A stop valve in an oven's vacuum line is built into an aluminium block, 70 mm long, 50 wide and 30 high, which needs a seat on an upright partition of 1 mm steel. The block's long axis stands square to the partition, its near end 3 mm from the sheet, and its underside must lie 15 mm below the valve's axis, in line with a knob on the cabinet's side. Two M5 screws enter the block from below, 61 mm from the partition and 34 mm apart. Spanner work on the pipe fittings may press on the block's outer end with 50 N. A signal cable runs along the partition 62 mm below the block's underside. The place is reached through a side hatch, and 1,200 are made a year.

What counts here is the height of the seat, as it puts the valve in line with its knob, and stiffness while the pipes are tightened. One angle of 2 mm DC01 does both: laser cut, folded once, welded to the partition and powder coated with it.

The arm is 50 mm wide, like the block, and reaches 73 mm out to the block's far end. With 50 N there, the fold sees 50 x 69 / (50 x 2² / 6) = 104 MPa. In 1.5 mm sheet it would be 184 MPa, more than I want in so soft a steel.

The welded leg is 35 mm high and points down. Turned up, its sheet and inside radius would take 4 mm, and the block begins only 3 mm from the partition. Downward it ends 27 mm above the cable's middle.

Two 5.5 mm holes let the M5 screws in from below and leave a little play for lining up the valve.

CAD program (CadQuery, mm):

```python
"""Valve shelf."""

import cadquery as cq

CLEAR = {2: 2.4, 3: 3.4, 4: 4.5, 5: 5.5, 6: 6.6, 8: 9}
BRACKET_T = 2
PARTITION_X = 161  # its face on the valve's side; this and the block's two x values run from the cabinet's wall with the knob
BLOCK_X = 88
BLOCK_W = 50
BLOCK_SCREW_X = 100
BLOCK_SCREW_PITCH = 34


def pair(middle, pitch):
    return middle - pitch / 2, middle + pitch / 2


def bent(points, t, radius=None):
    """Section of bent sheet that lies to the left of the line through the points; the inside radius is t unless given."""
    radius = radius or t
    line = [cq.Vector(*p) for p in points]
    ways = [(b - a).normalized() for a, b in zip(line, line[1:])]
    lefts = [cq.Vector(-w.y, w.x) for w in ways]
    other = [line[0] + lefts[0] * t, *(p + (a + b) * (t / (1 + a.dot(b))) for p, a, b in zip(line[1:], lefts, lefts[1:])), line[-1] + lefts[-1] * t]
    section = cq.Sketch().polygon([*line, *other[::-1], line[0]])
    for k in range(1, len(line) - 1):
        inner, outer = (other[k], line[k]) if ways[k - 1].cross(ways[k]).z > 0 else (line[k], other[k])
        section = section.vertices(cq.selectors.NearestToPointSelector(inner.toTuple())).fillet(radius).reset()
        section = section.vertices(cq.selectors.NearestToPointSelector(outer.toTuple())).fillet(radius + t).reset()
    return section


shelf = (
    cq.Workplane("XZ")
    .placeSketch(bent([(0, -35), (0, 0), (BLOCK_X - PARTITION_X, 0)], BRACKET_T))
    .extrude(BLOCK_W / 2, both=True)
    .copyWorkplane(cq.Workplane("XY"))
    .pushPoints([(BLOCK_SCREW_X - PARTITION_X, y) for y in pair(0, BLOCK_SCREW_PITCH)])
    .hole(CLEAR[5])
)

result = shelf
```
